Pressure tube of a hand-pumped lifting ram, 2,000 a year. Heights are from its lower end.

- Lower end: screws into a base, M58 x 1.5, 15 mm deep, and seals on a copper ring 52 x 56.
- Upper end: a cap screws on, M58 x 1.5, and seats at 543.5. The cap covers the outside down to 518.5.
- Piston: 47.9 mm across, 60 long, with a U-cup for a 48 mm bore; the lip is 14.5 above the piston's foot. It travels until its top reaches 543.5.
- Oil reservoir all round, inside a shell of 80 mm bore.
- Working pressure up to 60 MPa under the piston.
- Pumping on at full stroke must not load the cap heavily.
- The space above the piston must breathe into the reservoir without harming the seal.

At 60 MPa a 48 mm bore in a 58 mm tube sees 60 x (29² + 24²) / (29² - 24²) = 321 MPa at its inner surface. Tempered 42CrMo4 tube carries that; mild steel would not. The threads are turned true to the bore, which is then honed for the seal.

A 1 mm bypass hole at 497.5 lies just under the seal's lip when the piston reaches the cap. Once the lip uncovers it, pumped oil returns to the reservoir instead of pushing on the cap. The hole is small and its inner edge is rounded by brushing, since the lip crosses it.

The 2 mm breather is at 514.5, just below the cap. There the bore is widened to 49 mm over the top 32 mm, clear of the seal's travel. A short taper leads the seal into the bore at assembly.

The part in FreeCAD (millimetres):

```python
"""Cylinder."""

import FreeCAD as App
import Part
from FreeCAD import Vector

BORE = 48
CYLINDER_D = 58
SHELL_TOP = 592
CYLINDER_TOP = 607
SPIGOT = 10
BREATHER_D = 2
MOUTH_D = 49
MOUTH_L = 32
BYPASS_D = 1  # limits the stroke; its inner edge is rounded for the seal
PISTON_L = 60
CUP_GROOVE = (14, 8.5, 38)
SOLE_Z = 40
FLOOR_Z = 22
WASHER_T = 1.5
CYLINDER_Z = SOLE_Z + FLOOR_Z + WASHER_T
CYLINDER_L = CYLINDER_TOP - CYLINDER_Z


def turned(profile):
    """Solid of revolution about z from (radius, z) points."""
    points = [Vector(r, 0, z) for r, z in profile]
    face = Part.Face(Part.makePolygon(points + points[:1]))
    return face.revolve(Vector(0, 0, 0), Vector(0, 0, 1), 360)


BREATHER_Z = SHELL_TOP - SPIGOT - 4 - CYLINDER_Z  # joins the room above the piston to the reservoir
BYPASS_Z = CYLINDER_L - PISTON_L + CUP_GROOVE[0]  # just under the seal's lip when the piston meets the cap
MOUTH = [(MOUTH_D / 2 + 0.5, CYLINDER_L), (MOUTH_D / 2, CYLINDER_L - 1.5), (MOUTH_D / 2, CYLINDER_L - MOUTH_L), (BORE / 2, CYLINDER_L - MOUTH_L - 2)]

outside = CYLINDER_D / 2  # at full stroke the seal uncovers the bypass and the oil returns to the reservoir; the cap retains the piston
cylinder = turned([(BORE / 2, 0), (outside - 1, 0), (outside, 1), (outside, CYLINDER_L - 1), (outside - 1, CYLINDER_L), *MOUTH])
for z, d in ((BREATHER_Z, BREATHER_D), (BYPASS_Z, BYPASS_D)):
    cylinder = cylinder.cut(Part.makeCylinder(d / 2, CYLINDER_D, Vector(0, 0, z), Vector(0, -1, 0)))

result = cylinder
Part.show(result)
```
